A toy robot's right thigh swings 12 degrees each way beside the pelvis, and its inner half must carry that motion to a lever and end it. Distances are from the hip axis at the joint with the outer half, a plane leaning 3.5 degrees. The pelvis's flat side is 8 mm inward, from 22 mm in front to 18 mm behind and down to 11 mm below. From it comes the lever's end, 9 mm round with flats 6.6 mm apart, reaching to 2.7 mm inward. A fixed 4 mm shaft crosses 12 mm behind and 1 mm above. On it hangs a link 6 mm thick, its inner face 2.4 mm inward, which runs down inside the thigh and out at the back to a pin 12 mm behind and 54 mm below. The torso's underside is 13 mm above. The outer half brings a 3 mm peg 20 mm in front and 43 mm below, and two screw bosses: one 19.3 mm in front and 22 mm below, one 11.5 mm in front and 2.5 mm above. A plug of 5.9 x 4.4 mm must pass 10.3 mm in front and 4.5 mm below. The knee, 55 mm below, is a 7 mm journal in a slot 7.8 mm deep. A forced foot puts 1.1 N m on the hip. 100,000 a year.

Torque and stop both act close to the hip, so that area sets the shape. The lever's end sits in a 12 mm boss with a socket 4.8 mm deep, cut to the same two flats and the same taper. It therefore seats without play, and legs and lever move as one.

The fixed shaft gives me a free stop. It runs in a slot 4.5 mm wide whose ends meet it at 12 degrees. Forced with 1.1 N m at 12 mm radius, it presses with 92 N on a 1.6 mm wall: 92 / (4 x 1.6) = 14 MPa, which ABS bears. But the shaft's path is an arc, and a straight slot would leave only 0.03 mm between them at mid-swing, less than moulding can hold. The slot is therefore curved about the hip axis at 12.04 mm radius, which leaves 0.25 mm on each side.

The inner face is scooped out to clear the pelvis by 0.5 mm. A 7.4 x 5.4 mm window lets the finished plug through. At the knee a tongue 7.5 mm deep fits the slot with 0.3 mm to spare. The piece is injection moulded with 1.6 mm walls. The two screws that close the thigh sink into wells here, where the pelvis and the other leg hide them.

CAD program (FreeCAD, mm):

```python
"""Right thigh inner.

X runs to the robot's back, Y up from the floor and Z inward, to the pelvis. The hip axis is at X 6, Y 139, and meets the joint with the outer half at Z 8.5.
"""

import math
import FreeCAD as App
import Part
from FreeCAD import Vector

LEG_WALL = 1.6
LIP = 1.0
LEG_LIP = 0.8
DRAFT = 1.0
SLIGHT = 0.7
SHUT_OFF = 6
COVE, ROOT, SHARP = 0.5, 0.25, 50  # as shares of the wall, the radius where two walls meet inside, and at the root of a rib or boss; the angle from which an edge gets one
TIGHT_COVE = 0.6  # at the knee, where half the wall finds no room
REVEAL = 0.12  # each rim stands so far back from its seam
CLEAR_D, BOSS_D, SEAT = 2.6, 4.8, 1.8
WELL_D = 4.8
WELL_BOSS_D = 7.2
PIVOT_D = 7.0
PEG_D = 3.0
PLAY = 0.25
PIVOT_PLAY = 0.15
HIP_X, HIP, KNEE, LEG_SPLAY = 28, (6, 139), (6, 84), 3.5
LINK_OFFSET, STRIDE = (12, 1), 12
LINK_TOP = (HIP[0] + LINK_OFFSET[0], HIP[1] + LINK_OFFSET[1])
PELVIS_X = 20
THIGH_ROWS = [(84, -18.5, (-17.5, 9), (-13, 14), (7, 14), (12, 9), 12.6), (95, -21.3, (-20.3, 9.5), (-14.5, 14.6), (7, 14.6), (12, 9), 12.6),
              (105, -22, (-21, 9.5), (-15, 14.6), (7.5, 14.6), (12, 9), 12.7), (117, -21, (-20, 9), (-14, 13.6), (8.5, 13.6), (14, 8.5), 14.7),
              (128, -18.3, (-17.3, 8), (-12, 12.1), (12.5, 12.1), (18.2, 7.6), 19), (139, -14, (-13, 6.3), (-8, 9.8), (16.5, 9.8), (23.2, 6.2), 24),
              (146, -9.8, (-9, 4.8), (-4.5, 7.9), (16, 7.9), (22.3, 5), 23), (153, -3, (-2.5, 3.4), (1, 5), (12.5, 5), (16.5, 3.4), 17)]
THIGH_INNER_ROWS = [(r[0], r[1], (r[1] + 1, 10.5), (r[1] + 6.5, h), (r[6] - 4.5, h), (r[6] - 0.8, 11), r[6]) for r, h in zip(THIGH_ROWS, (15, 15.8, 16.3, 16, 15.5, 15, 15, 15))]
THIGH_SIDE = [(-30, 87.3), (-3, 90.6), (32, 90.6), (32, 145.9), (6, 151.7, 12), (-30, 143.5)]
THIGH_SCOOP = [(-30, 160), (-30, 143), (-13.5, 124.6, 14), (12, 123.6, 20), (34, 134), (34, 160)]
KNEE_DISC_D = 17.5
LEVER_END_X = 25.3
LEVER_HUB_D = 9
LEVER_FLATS = 6.6
WIRE_HOLE = (-4.3, 134.5)
WIRE_WINDOW = (7.4, 5.4)
LINK_X = 28.6
LINK_HALF = 3
LINK_SHAFT_D = 4
THIGH_SCREWS, THIGH_PEG = [(-13.3, 117), (-5.5, 141.5)], (-14, 96)
KNEE_HALF, KNEE_TONGUE_R = 7.5, 20.3
LINK_EXIT = [(1, 92), (8.5, 89.6), (16, 88), (16, 106), (1, 106)]


def tan(degrees):
    return math.tan(math.radians(degrees))


def polar(centre, radius, degrees):
    return centre[0] + radius * math.cos(math.radians(degrees)), centre[1] + radius * math.sin(math.radians(degrees))


def outline(corners, inset=0.0, z=0.0):
    """A closed wire through corners (x, y) or (x, y, radius), drawn in by inset."""
    points = [Vector(c[0], c[1], z) for c in corners]
    way = math.copysign(1, sum(p.cross(q).z for p, q in zip(points, points[1:] + points[:1])))
    turns = []
    for k, (corner, p) in enumerate(zip(corners, points)):
        a, b = (p - points[k - 1]).normalize(), (points[(k + 1) % len(points)] - p).normalize()
        p = p + Vector(0, 0, way).cross(a + b) * (inset / (1 + a.dot(b)))
        if len(corner) < 3:
            turns.append([p])
            continue
        r, half_turn = max(corner[2] - inset * math.copysign(1, a.cross(b).z * way), 0.15), math.acos(a.dot(b)) / 2
        turns.append([p - a * (r * math.tan(half_turn)), p + (b - a).normalize() * (r / math.cos(half_turn) - r), p + b * (r * math.tan(half_turn))])
    edges = []
    for turn, after in zip(turns, turns[1:] + turns[:1]):
        if len(turn) > 1:
            edges.append(Part.Arc(*turn).toShape())
        edges.append(Part.makeLine(turn[-1], after[0]))
    return Part.Wire(edges)


def prism(corners, z0, z1, draft=DRAFT, inset=0.0, at=None):
    """An outline drawn from z0 to z1, narrowing by the draft. It has its true size at z0, or at the height at."""
    start = inset - abs((z0 if at is None else at) - z0) * tan(draft)
    return Part.makeLoft([outline(corners, start, z0), outline(corners, start + abs(z1 - z0) * tan(draft), z1)], True, True)


def post(centre, d, z0, z1, draft=SLIGHT):
    """A round post of diameter d at z0, narrowing toward z1."""
    height = abs(z1 - z0)
    return Part.makeCone(d / 2, d / 2 - height * tan(draft), height, Vector(centre[0], centre[1], z0), Vector(0, 0, z1 - z0))


def turned(profile, centre=(0, 0)):
    """A profile of (radius, height) corners, revolved about the vertical through centre."""
    face = Part.Face(Part.makePolygon([Vector(r, 0, h) for r, h in profile + profile[:1]]))
    solid = face.revolve(Vector(0, 0, 0), Vector(0, 0, 1), 360)
    solid.Placement = App.Placement(Vector(centre[0], centre[1], 0), App.Rotation(Vector(0, 0, 1), 37))
    return solid


def oblong(x0, x1, y0, y1, r=None):
    return [(x, y, r) if r else (x, y) for x, y in ((x0, y0), (x1, y0), (x1, y1), (x0, y1))]


def between(rows, y):
    """The row at y, on curves that pass through the given rows and never overshoot them."""
    k = min(max(sum(r[0] <= y for r in rows) - 1, 0), len(rows) - 2)
    step = rows[k + 1][0] - rows[k][0]
    t, out = (y - rows[k][0]) / step, []
    for i in range(1, len(rows[0])):
        rates = [(b[i] - a[i]) / (b[0] - a[0]) for a, b in zip(rows, rows[1:])]
        slopes = [rates[0], *(2 * p * q / (p + q) if p * q > 0 else 0 for p, q in zip(rates, rates[1:])), rates[-1]]
        out.append((1 + 2 * t) * (1 - t) ** 2 * rows[k][i] + t * t * (3 - 2 * t) * rows[k + 1][i] + t * (1 - t) * step * ((1 - t) * slopes[k] - t * slopes[k + 1]))
    return [Vector(x, h, 0) for x, h in zip(out[::2], out[1::2])]


def bezier(*poles):
    curve = Part.BezierCurve()
    curve.setPoles(list(poles))
    return curve.toShape()


def hull(rows, crowns, wall=0.0, blend=0.9, lean=0.0, skirt=2.0):
    """Half a body with creases, lofted along Y through rows (y, x, (x, z), ..., x) that start and end on the seam.

    crowns: how far each facet bulges, as a share of its width. wall: gives the room inside instead. blend: rounds the creases.
    lean: the seam's slope. The body runs on below the seam by skirt, and its end faces have draft.
    """
    rows = [(r[0], r[1], 0, *(v for crease in r[2:-1] for v in crease), r[-1], 0) for r in rows]
    low, high = rows[0][0] + wall, rows[-1][0] - wall
    steps = min(max(round((high - low) / 4), 5), 14)
    levels = [low + (high - low) * k / steps for k in range(steps + 1)]
    up, wires = lambda v: Vector(-v.y, v.x, 0).normalize(), []
    for y in levels:
        points, reach = between(rows, y), 1.5
        before, after = max(y - reach, rows[0][0]), min(y + reach, rows[-1][0])
        rates = [(q - p) * (1 / (after - before)) for p, q in zip(between(rows, before), between(rows, after))]
        bulge = lambda: [(p + q) * 0.5 + up(q - p) * (2 * c * (q - p).Length) for p, q, c in zip(points, points[1:], crowns)]
        if wall:
            middles, moved = bulge(), []
            for k, (p, rate) in enumerate(zip(points, rates)):
                normals = [up(p - middles[k - 1]) if k else None, up(middles[k] - p) if k < len(middles) else None]
                (a, da), (b, db) = ((Vector(0, 1, 0), 0) if n is None else (n, wall * min(math.hypot(1, n.dot(rate)), 2.2)) for n in normals)
                if 0 < k < len(middles) and a.dot(b) > 0.9:
                    moved.append(p - (a + b) * ((da + db) / 2 / (1 + a.dot(b))))
                else:
                    moved.append(p - Vector(da * b.y - db * a.y, db * a.x - da * b.x, 0) * (1 / a.cross(b).z))
            points = moved
        place = lambda v: Vector(v.x, y + v.y * tan(DRAFT) * (high + low - 2 * y) / (high - low), v.y + lean * y)
        edges, ends = [], []
        for k, (p, m, q) in enumerate(zip(points, bulge(), points[1:])):
            back = 0 if wall > 0 else min(blend / (q - p).Length, 0.3)
            t0 = -skirt / (2 * m.y) if k == 0 else back
            t1 = 1 + skirt / (2 * m.y) if k == len(crowns) - 1 else 1 - back
            start, middle, end = (p * ((1 - s) * (1 - t)) + m * (s + t - 2 * s * t) + q * (s * t) for s, t in ((t0, t0), (t0, t1), (t1, t1)))
            if k and back:
                edges.append(bezier(place(ends[-1]), place(p), place(start)))
            edges.append(bezier(place(start), place(middle), place(end)))
            ends += [start, end]
        wires.append(Part.Wire([*edges, Part.makeLine(place(ends[-1]), place(ends[0]))]))
    return Part.makeLoft(wires, True, False, False, 8)


def slab(z0, z1, lean=0.0):
    """All that lies between two heights over the seam."""
    corners = [Vector(-200, y, z + lean * y) for y, z in ((-150, z0), (350, z0), (350, z1), (-150, z1))]
    return Part.Face(Part.makePolygon(corners + corners[:1])).extrude(Vector(400, 0, 0))


def one(shape):
    """The largest solid of a shape."""
    return max(shape.Solids, key=lambda s: s.Volume)


def common(a, b):
    return one(a.common(b))


def less(body, features):
    """A body without these features."""
    return one(body.cut(features))


def rounded(body, radius, where, inside=False):
    """Rounds a body's sharp outside edges, or its inside ones; where picks them by their middles. The outside edges of a room are the inside corners of its shell."""
    edges = []
    for edge in body.Edges:
        if edge.Degenerated:
            continue
        p = edge.valueAt(edge.getParameterByLength(edge.Length / 2))
        if not where(p):
            continue
        faces = body.ancestorsOfType(edge, Part.Face)
        if len(faces) != 2:
            continue
        a, b = (face.normalAt(*face.Surface.parameter(p)) for face in faces)
        # just beside the edge, along a - b, lies material only at an inside edge
        if math.degrees(a.getAngle(b)) > SHARP and body.isInside(p + (a - b) * 0.01, 1e-6, False) == inside:
            edges.append(edge)
    return one(body.makeFillet(radius, edges))


def rooted(room, radius, features):
    """A room without these ribs and bosses, each with a radius at its root."""
    return rounded(less(room, features), radius, lambda p: any(feature.distToShape(Part.Vertex(p))[0] < 0.01 for feature in features))


def half(skin, lean=0.0, above=0.0):
    """A skin, cut off at its seam, or above it."""
    return common(skin, slab(above, 60, lean))


def rim_step(skin, z0, z1, lean=0.0):
    """A skin's outline on the seam, drawn from z0 to z1 in the opposite half: the rebate for its lip."""
    faces = [f for f in half(skin, lean).Faces if isinstance(f.Surface, Part.Plane) and f.normalAt(0, 0).z < -0.99]
    face = max(faces, key=lambda f: f.Area)
    return face.mirror(Vector(0, 0, 0), Vector(0, 0, 1)).translated(Vector(0, 0, z0)).extrude(Vector(0, 0, z1 - z0))


def roof(body, centre):
    """The height of a body's top over a point."""
    line = Part.makeLine(Vector(centre[0], centre[1], -30), Vector(centre[0], centre[1], 60))
    return max(v.Z for v in line.common(body).Vertexes)


def boss(centre, z, d):
    return post(centre, d, z, z + 45, -SLIGHT)


def well_boss(centre, z):
    """The boss round a screw's well. Its end is stepped in to clear the other half's lip."""
    r = WELL_BOSS_D / 2
    return turned([(0, z), (BOSS_D / 2 - 0.15, z), (BOSS_D / 2 - 0.1, z + 0.75), (r, z + 1.1), (r + 45 * tan(SLIGHT), z + 45), (0, z + 45)], centre)


def well(centre, z):
    """The well that a screw sinks into, and its hole through the seat."""
    return turned([(0, z - 1), (CLEAR_D / 2, z - 1), (CLEAR_D / 2, z + SEAT), (WELL_D / 2, z + SEAT), (WELL_D / 2 + 45 * tan(SLIGHT), z + 45), (0, z + 45)], centre)


def flats(d, across, z0, z1, centre=(0, 0), draft=SLIGHT):
    """A round with two flats, narrowing toward z1."""
    return common(post((0, 0), d, z0, z1, draft), prism(oblong(-across / 2, across / 2, -d, d), z0, z1, draft)).translated(Vector(centre[0], centre[1], 0))


def leg_lean(outer):
    """The legs' seam leans outward toward the floor: its slope in the outer and in the inner halves."""
    return tan(LEG_SPLAY) * (-1 if outer else 1)


def seam(outer, y):
    """The seam's height in a leg's half, at the height y over the floor."""
    return leg_lean(outer) * y


LEG_X = HIP_X + HIP[1] * tan(LEG_SPLAY)  # where the seam would meet the floor


def leg_z(x):
    """The height in a leg's inner half that lies x from the robot's middle."""
    return LEG_X - x


def thigh_hull(outer, wall=0.0):
    return hull(THIGH_ROWS if outer else THIGH_INNER_ROWS, (0.01, 0.06, 0.025, 0.06, 0.01), wall, blend=1.6, lean=leg_lean(outer))


def thigh_skin(outer, wall=0.0):
    z = seam(outer, KNEE[1])
    side = prism(THIGH_SIDE, z - 15, z + 30, LEG_SPLAY + DRAFT, wall, at=z)
    skin = thigh_hull(outer, wall).common(side.rotated(Vector(0, KNEE[1], z), Vector(1, 0, 0), -LEG_SPLAY if outer else LEG_SPLAY))
    skin = skin.cut(post(KNEE, KNEE_DISC_D + 1.3 + 2 * wall, z - 6, z + 25, -DRAFT))
    if not outer:
        face = leg_z(PELVIS_X + 0.5)
        skin = skin.cut(prism(THIGH_SCOOP, face - wall, face + 12, -38, -0.45 * wall))
    r = KNEE_TONGUE_R
    tongue = prism([polar(KNEE, r, 160), (*polar(KNEE, r / math.cos(math.radians(20)), 180), 12), polar(KNEE, r, 200), (KNEE[0] + 5.5, KNEE[1] - 7, 5.5), (KNEE[0] + 6.8, KNEE[1] + 2.5, 5), (KNEE[0] + 1, KNEE[1] + 14), (KNEE[0] - 16, KNEE[1] + 14)],
                   z - 1.6, z + KNEE_HALF - wall, 0.6, wall)
    return one(skin.fuse(tongue))


BOSS_STEP = 0.5  # the bosses of two halves meet this far inside the one with the rebate


def wire_window():
    return oblong(*(WIRE_HOLE[k] + way * WIRE_WINDOW[k] / 2 for k in (0, 1) for way in (-1, 1)), 1)


def meeting(at):
    """The height at which the bosses of a leg's halves meet."""
    return seam(False, at[1]) + BOSS_STEP


def swung(point, degrees):
    """A point turned about the hip."""
    return polar(HIP, math.dist(point, HIP), math.degrees(math.atan2(point[1] - HIP[1], point[0] - HIP[0])) + degrees)


def stop_slot(turn, width, z0, z1):
    """A round-ended slot that follows the link's shaft about the hip, so many degrees each way."""
    way = math.degrees(math.atan2(LINK_OFFSET[1], LINK_OFFSET[0]))
    rim = lambda degrees, side: Vector(*polar(swung(LINK_TOP, degrees), width / 2, way + degrees + side), z0)
    points = [rim(*p) for p in ((-turn, 0), (0, 0), (turn, 0), (turn, 90), (turn, 180), (0, 180), (-turn, 180), (-turn, 270), (-turn, 0))]
    return Part.Face(Part.Wire([Part.Arc(*points[k:k + 3]).toShape() for k in (0, 2, 4, 6)])).extrude(Vector(0, 0, z1 - z0))


def thigh_half():
    lean, knee, link = leg_lean(False), seam(False, KNEE[1]), leg_z(LINK_X) + LINK_HALF
    skin = rounded(thigh_skin(False), TIGHT_COVE, lambda p: p.y < KNEE[1] + KNEE_DISC_D and p.z > knee, inside=True)  # where the tongue leaves the thigh
    room = rounded(thigh_skin(False, LEG_WALL), COVE * LEG_WALL, lambda p: p.z > seam(False, p.y))
    inside = [well_boss(at, meeting(at)) for at in THIGH_SCREWS]
    inside += [boss(THIGH_PEG, meeting(THIGH_PEG), PEG_D + 2.2), boss(KNEE, knee + LIP + 0.4, PIVOT_D + 4)]
    room = rooted(room, ROOT * LEG_WALL, [boss(HIP, leg_z(LEVER_END_X), LEVER_HUB_D + 3)])
    room = one(room.fuse(rim_step(thigh_skin(True, LEG_LIP - 0.05), -1, LIP + 0.1, -lean)))
    shell = half(skin, lean, REVEAL).cut(less(room, inside))
    holes = [well(at, meeting(at)) for at in THIGH_SCREWS]
    holes += [post(KNEE, PIVOT_D + PIVOT_PLAY - 6 * tan(SLIGHT), meeting(KNEE) - 3, knee + 12, -SLIGHT), prism(LINK_EXIT, knee - 4, link + 0.5, SHUT_OFF, at=link - 0.5)]
    holes.append(prism(oblong(-9, -2, 74, 82), knee - 3, knee + 2.2))  # the wires leave here
    z = meeting(THIGH_PEG)
    holes += [post(THIGH_PEG, PEG_D + 0.1, z - 1, roof(room, THIGH_PEG) - 0.3, SLIGHT), prism(wire_window(), 12, 20, -DRAFT, at=leg_z(PELVIS_X + 2.3))]
    holes.append(flats(LEVER_HUB_D + 0.01, LEVER_FLATS + 0.01, leg_z(PELVIS_X), leg_z(LEVER_END_X + 1), HIP))  # the lever's drafted end seats here without play
    stop = STRIDE - math.degrees((PLAY - 0.02) / math.hypot(*LINK_OFFSET))  # the ends of this slot stop the stride
    holes.append(stop_slot(stop, LINK_SHAFT_D + 2 * PLAY, 12, 20))
    return less(shell, holes)


result = thigh_half()
Part.show(result)
```
